A small sliding plate keeps the blade pin of a pipe cutter from coming out until the user draws it back with a thumb slider. From the pin's centre, with y along the slide, the pin has a 4.9 mm nose with a groove 4 mm in diameter and 1.6 mm wide; the plate lies on the floor of a recess 9.1 mm wide that runs down to y = -21, and moves 2.8 mm toward -y to free the pin. The slider's two snap legs, 6.1 mm across their barbs and 2.4 mm long in y, must pass through the plate at y = -6.8 and then carry it along. It sees rain and grit, only light endways loads from the pin, and 100,000 are made a year.

The plate has to be thin enough for the groove, hard enough not to burr, and proof against rust without a coat: 301 stainless spring strip, 0.8 mm thick. Window and outline are struck in one compound die, and tumbling takes off the burrs.

A fork 4.1 mm wide straddles the 4 mm groove and overlaps the nose by 0.4 mm on each side. Its prongs reach 0.8 mm past the pin's centre. Drawn back 2.8 mm, they end 2.0 mm below the centre, where the nose at that width reaches down only 1.3 mm, so the pin is free.

The window, 6.2 by 2.6 mm, lets the barbs through and then moves with the legs with little play. At 8.7 mm overall width it leaves webs of 1.25 mm beside it, about one and a half thicknesses, which the punch can strike cleanly.

The model, in CadQuery:

```python
"""Lock plate."""

import cadquery as cq

PLAY = 0.1
RECESS_FLOOR = 7.5
SLIDER_END = -16.5
LEG_Y = -6.8
LEG_LONG = 2.4
LEGS_W = 4.7
BARB = 0.7
PLATE_T, PLATE_W, PIN_GROOVE, FORK_END = 0.8, 8.7, 4, 0.8  # the fork reaches past the pin's centre
FORK_HALF = (PIN_GROOVE + PLAY) / 2
LOCK_PLATE = [(PLATE_W / 2, SLIDER_END, 3), (PLATE_W / 2, -1.6, 1), (3, FORK_END, 0.4), (FORK_HALF, FORK_END, 0.3), (FORK_HALF, -PIN_GROOVE / 2, 2),
              (-FORK_HALF, -PIN_GROOVE / 2, 2), (-FORK_HALF, FORK_END, 0.3), (-3, FORK_END, 0.4), (-PLATE_W / 2, -1.6, 1), (-PLATE_W / 2, SLIDER_END, 3)]
LOCK_WINDOW = [(x * (LEGS_W / 2 + BARB + 0.05), LEG_Y + y * (LEG_LONG / 2 + 0.1), 0.3) for x, y in ((1, 1), (-1, 1), (-1, -1), (1, -1))]


def face(corners):
    """A closed outline through corners (x, y, radius)."""
    points = [(x, y) for x, y, _ in corners]
    sketch = cq.Sketch().polygon(points + points[:1])
    for x, y, radius in corners:
        sketch = sketch.vertices(cq.selectors.NearestToPointSelector((x, y, 0))).fillet(radius).reset()
    return sketch


floor = cq.Workplane("XY", origin=(0, 0, RECESS_FLOOR))
window = floor.placeSketch(face(LOCK_WINDOW)).extrude(PLATE_T)
plate = floor.placeSketch(face(LOCK_PLATE)).extrude(PLATE_T).cut(window)

result = plate
```
